- Turns a toy car's rear axle at a fifth of the motor's speed, in view of the child.
- Datum: the axle's centreline and the middle of a slot in the deck, 6 mm wide, through which the gear rises. The deck's underside is 4 mm above the axle; the floor is 15 mm below it.
- Mating pinion: 10 teeth, module 0.5, 20°, profile shift +0.3, tip 6.3 mm, root 3.7 mm. It spans from 6 mm on one side of the slot's middle to 2 mm on the other.
- Centre distance: 15.15 mm, varying from 15.05 to 15.25.
- Axle: smooth 2.00 mm steel rod. It floats 0.4 mm each way.
- Torque: 2.7 N mm running, 16 N mm stalled. Speed up to 720 rpm, dry.
- Pushed on by a child with about 50 N.
- 10,000 a year.

A ratio of 5:1 needs 50 teeth. Acetal runs dry against the pinion, and moulding forms teeth and bore in one shot.

The centres vary by 0.2 mm, so the teeth are long: an addendum of 1.3 modules keeps the contact ratio at 1.25 at 15.25 mm. A normal one would leave 1.01. The profile shift is -0.3 to match the pinion, and the tip is 26 mm across, 2 mm off the floor. Thinning the teeth by 0.1 mm gives backlash.

Teeth 2.5 mm wide stay on the pinion and clear the slot by 1.35 mm at full float. Inside them a 1.4 mm web carries a boss 5 mm across, which guides the axle in a 2.08 mm bore and clears the deck by 1.5 mm. Three crush ribs under the teeth grip the axle. The push is estimated at 55 N, slightly over the child's 50, and must be tested along with the grip.

The model, in build123d:

```python
"""Spur gear. The axle enters at the long boss; the ribs lie under the teeth.

z runs along the axle from the flat face, and the slot's middle is at z = 1.25. The boss points to the side where the pinion spans 2 mm.
"""

import math
from build123d import *

GUIDE_BORE = 2.08
BORE_CHAMFER = 0.3
RIBS = 3
RIB_CREST_D = 1.92  # the circle that the crests lie on
RIB_W = 0.25
RIB_RAMP = (0.1, 0.4)  # rise and length of a rib's lead-in
GEAR_RIB_L = 2.2
DRAFT = 1
ROOT_R = 0.4  # in the inside corners of mouldings
MODULE = 0.5
PRESSURE_ANGLE = 20
GEAR_TEETH = 50
SHIFT = 0.3  # out on the pinion and in on the gear
GEAR_DEPTH = (1.3, 1.4)
BACKLASH = 0.1  # taken off the gear's teeth
TOOTH_ROOT = 0.15  # height of the rounding at the bottom of each gap
GEAR_W = 2.5
GEAR_WEB = 1.4
GEAR_RIM_D = 20.6  # inside
GEAR_BOSS = (5, 5.5)  # diameter, and length from the flat face
GEAR_COLLAR = (4.5, 0.6)  # diameter, and height over the flat face
GEAR_DIMPLE = (1.6, 0.4)  # diameter, depth
GEAR_DIMPLE_R = 5.5
UP = (Align.CENTER, Align.CENTER, Align.MIN)
DOWN = (Align.CENTER, Align.CENTER, Align.MAX)


def shape(outline, radius=0, sharp_at=()):
    """A polygon with rounded corners; those at the half widths in sharp_at stay sharp."""
    with BuildSketch(mode=Mode.PRIVATE) as sketch:
        with BuildLine():
            Polyline(*outline, close=True)
        make_face()
        if radius:
            fillet([v for v in sketch.vertices() if all(abs(abs(v.Y) - y) > 0.01 for y in sharp_at)], radius)
    face = sketch.face()
    return face if face.normal_at().Z > 0 else -face


def crush_ribs(length):
    """The ribs of a push fit stand on z = 0, and the shaft comes down on their ramps."""
    crest, root = RIB_CREST_D / 2, GUIDE_BORE / 2 + BORE_CHAMFER
    with BuildPart(mode=Mode.PRIVATE) as ribs:
        with BuildSketch(Plane.XZ):
            add(shape([(crest, 0), (root, 0), (root, length + RIB_RAMP[1]), (crest + RIB_RAMP[0], length + RIB_RAMP[1]), (crest, length)]))
        revolve(axis=Axis.Z)
        with BuildSketch(), PolarLocations(crest, RIBS):
            Rectangle(crest, RIB_W)
        extrude(amount=2 * length, mode=Mode.INTERSECT)
    return ribs.part


def bore_mouths(part):
    return part.edges().filter_by(GeomType.CIRCLE).filter_by(lambda e: abs(e.radius - GUIDE_BORE / 2) < 1e-4)


def lean(height):
    """How far a drafted wall leans over that height."""
    return height * math.tan(math.radians(DRAFT))


def toothed(teeth, shift, depth, thinning=0):
    """The face of an involute spur gear, with a tooth on +x."""
    alpha, pitch = math.radians(PRESSURE_ANGLE), MODULE * teeth / 2
    base, tip, root = pitch * math.cos(alpha), pitch + MODULE * (depth[0] + shift), pitch - MODULE * (depth[1] - shift)
    thick = MODULE * (math.pi / 2 + 2 * shift * math.tan(alpha)) - thinning
    foot = max(base, root + TOOTH_ROOT)

    def flank(radius, side, tooth):
        roll = math.acos(min(base / radius, 1))
        angle = 2 * math.pi * tooth / teeth + side * (thick / (2 * pitch) + math.tan(alpha) - alpha - math.tan(roll) + roll)
        return radius * math.cos(angle), radius * math.sin(angle)

    with BuildSketch(mode=Mode.PRIVATE) as gear:
        with BuildLine():
            for k in range(teeth):
                for side in (-1, 1):
                    ThreePointArc(*[flank(radius, side, k) for radius in (foot, (foot + tip) / 2, tip)])
                Line(flank(tip, -1, k), flank(tip, 1, k))
                ThreePointArc(flank(foot, 1, k), flank(root, 0, k + 0.5), flank(foot, -1, k + 1))
        make_face()
    return gear.sketch


collar, height = GEAR_COLLAR[0] / 2, GEAR_COLLAR[1]
with BuildPart() as gear:
    extrude(toothed(GEAR_TEETH, -SHIFT, GEAR_DEPTH, BACKLASH), GEAR_W, dir=(0, 0, 1))
    with Locations((0, 0, GEAR_WEB)):
        Cone(GEAR_RIM_D / 2 - lean(GEAR_W), GEAR_RIM_D / 2, GEAR_W - GEAR_WEB, align=UP, mode=Mode.SUBTRACT)
        Cone(GEAR_BOSS[0] / 2, GEAR_BOSS[0] / 2 - lean(GEAR_BOSS[1]), GEAR_BOSS[1] - GEAR_WEB, align=UP)
    fillet(gear.edges().filter_by_position(Axis.Z, GEAR_WEB - 0.01, GEAR_WEB + 0.01).filter_by(GeomType.CIRCLE), ROOT_R)
    Cone(collar - lean(height), collar, height, align=DOWN)
    Hole(GUIDE_BORE / 2)
    chamfer(bore_mouths(gear), BORE_CHAMFER)
    add(crush_ribs(GEAR_RIB_L))
    with Locations((GEAR_DIMPLE_R, 0, 0)):
        Cylinder(GEAR_DIMPLE[0] / 2, GEAR_DIMPLE[1], align=UP, mode=Mode.SUBTRACT)

result = gear.part
```
